- Backs the upright joint between two thin plastic half shells of a robot's body, so that the edges stay in line and do not give under a hand.
- Stands between two decks with 640 mm clear between them. Both are 6 mm thick, and their holes are free to suit the screws.
- Datum: the body's upright axis. The shells' inner face has a radius of 205 mm, and the joint is a 0.6 mm gap.
- Both edges are held by self-adhesive reclosable strips, 12 mm wide and 3.5 mm thick, one on each side of the joint. One shell must come off for service.
- Room: 10 mm to each side of the joint from a radius of 170 mm outward, and 18 mm from a radius of 195 mm outward. A flap turns close by on one side.
- Load: a hand leaning with 150 N at mid-height.
- 600 a year.

The post needs a curved face for the strips, depth against bending, and a way to screw it to the decks. An extrusion in aluminium 6063-T6 gives all three in one section, and 380 m a year is enough to justify a simple die. Closed ports would take a hollow die with 3.3 mm cores, so each port has a 2 mm slit along its side, which lets a simple die form it. The slit leaves the screws about four fifths of the thread's round.

The face has a radius of 201.5 mm, which leaves the strips' 3.5 mm, and is 30 mm wide for two strips with the joint between them. It is 2 mm thick. Behind it, a 2.5 mm rib carries two round ports, 12 mm apart in depth, tapped M4 at both ends. Two screws in line with the push also stop the post from tilting.

The ports put metal far from the face, so the section has about 7,600 mm⁴. A 150 N push in the middle bends it by about 1.6 mm if its ends are free to tilt, at about 47 MPa. Closed ports would save only about 0.1 mm of that.

CAD program (FreeCAD, mm):

```python
"""Seam post. The z axis is the body's upright axis, with 0 at the floor: the post stands from 370 to 1010, and its face looks toward -y."""

import FreeCAD as App
import Part
from FreeCAD import Vector

PITCH = {3: 0.5, 4: 0.7, 5: 0.8, 6: 1.0}  # ISO coarse threads
WALL = 3
BODY_R = 208
DECK_T = 6
BAY_DECK_Z = 364
TOP_Z = 1010
BAY_DECK_TOP = BAY_DECK_Z + DECK_T
SEAM_HALF = 15
SEAM_PORT_R = 189
SEAM_PORTS = 12
SEAM_SLIT = 2  # opens each port to one side, so that a simple die forms it
SEAM_TAPE_T = 3.5

SEAM_BOLTS = [Vector(0, -(SEAM_PORT_R + s * SEAM_PORTS / 2), 0) for s in (-1, 1)]


def bore(places, d, depth):
    """Holes that go in from both ends of the post at each place."""
    holes = []
    for p in places:
        holes.append(Part.makeCylinder(d / 2, depth + 1, p + Vector(0, 0, TOP_Z - depth)))
        holes.append(Part.makeCylinder(d / 2, depth + 1, p + Vector(0, 0, BAY_DECK_TOP - 1)))
    return holes


def make_seam_post():
    face = BODY_R - WALL - SEAM_TAPE_T
    length = TOP_Z - BAY_DECK_TOP
    base = Vector(0, 0, BAY_DECK_TOP)

    skin = Part.makeCylinder(face, length, base).cut(Part.makeCylinder(face - 2, length, base))
    skin = skin.common(Part.makeBox(2 * SEAM_HALF, BODY_R, length, base + Vector(-SEAM_HALF, -BODY_R, 0)))

    rib = face - 1 - SEAM_PORT_R + SEAM_PORTS / 2
    web = Part.makeBox(2.5, rib, length, base + SEAM_BOLTS[0] + Vector(-2.5 / 2, -rib, 0))

    ports = [Part.makeCylinder(4, length, base + p) for p in SEAM_BOLTS]
    bar = skin.multiFuse([web] + ports)

    cuts = []
    for p in SEAM_BOLTS:
        cuts.append(Part.makeCylinder((4 - PITCH[4]) / 2, length, base + p))
        cuts.append(Part.makeBox(5, SEAM_SLIT, length, base + p + Vector(0, -SEAM_SLIT / 2, 0)))
    cuts += bore(SEAM_BOLTS, 4, 12)
    for tool in cuts:
        bar = bar.cut(tool)
    return bar.removeSplitter()


result = make_seam_post()
Part.show(result)
```
